- Holds and insulates the two charging bars at the tail of an indoor robot, which backs onto a dock.
- Datum: the centre of the steel panel's window, level with the panel's outer face, on which the part sits.
- Bars: brass, 78 x 10 mm with round ends, 12 mm thick, lying across the robot, one above the other, 16 mm apart. Each is held by two M3 x 12 screws from behind, 20 mm to each side of the middle, with 7 mm deep threads.
- A hexagonal terminal post, 5 mm across flats, runs forward from the middle of each bar.
- The robot's deck ends 13 mm out from the datum; the bars' faces must stand at least 5 mm beyond it.
- Panel: M3 threads on 80 x 30 mm, round a window of 54 x 28 mm.
- 43.8 V, 5 A; the dock's pins press with 10 N on each bar.
- 200 a year.

It must insulate, hold its shape and take screws, and 200 a year don't call for a mould. So it is milled from acetal plate, 88 x 38 x 12 mm.

Each bar lies in a round-ended pocket 5 mm deep, with 0.3 mm of play. The pocket takes the sideways drag of the dock's pins, so the screws only pull. Of the 12 mm bar, 7 mm stand out; its face is 19 mm from the panel and 6 mm beyond the deck. Between the pockets a rib 5.7 mm wide keeps the bars apart.

The floor under each pocket is 7 mm thick, so an M3 x 12 enters the bar by 5 mm. The screw heads sit on the block's back, inside the panel's window, with about 3 mm of air to the steel. A 6.5 mm hole in the middle of each pocket lets the terminal post through, corners included. Four 3.4 mm holes take the screws to the panel.

CAD program (build123d, mm):

```python
"""Contact block."""

from build123d import *

CLEAR = {3: 3.4, 4: 4.5, 6: 6.6}  # clearance holes
BLOCK_W = 88
BLOCK_H = 38
BLOCK_T = 12
BLOCK_HOLES = (80, 30)
BAR_L = 78
BAR_H = 10
BAR_PITCH = 16
BAR_SUNK = 5
BAR_SCREW_X = 20
BAR_PLAY = 0.3
TERMINAL_WAY = 6.5
UP = (Align.CENTER, Align.CENTER, Align.MIN)


def grid(pitch, x=0, y=0):
    """The four corners of a hole pattern."""
    return [(x + a * pitch[0] / 2, y + b * pitch[1] / 2) for a in (1, -1) for b in (1, -1)]


with BuildPart() as part:
    Box(BLOCK_W, BLOCK_H, BLOCK_T, align=UP)
    with BuildSketch(Plane.XY.offset(BLOCK_T)), GridLocations(0, BAR_PITCH, 1, 2):
        SlotOverall(BAR_L + BAR_PLAY, BAR_H + BAR_PLAY)
    extrude(amount=-BAR_SUNK, mode=Mode.SUBTRACT)
    with Locations(*grid((2 * BAR_SCREW_X, BAR_PITCH)), *grid(BLOCK_HOLES)):
        Hole(CLEAR[3] / 2)
    with GridLocations(0, BAR_PITCH, 1, 2):
        Hole(TERMINAL_WAY / 2)

result = part.part
```
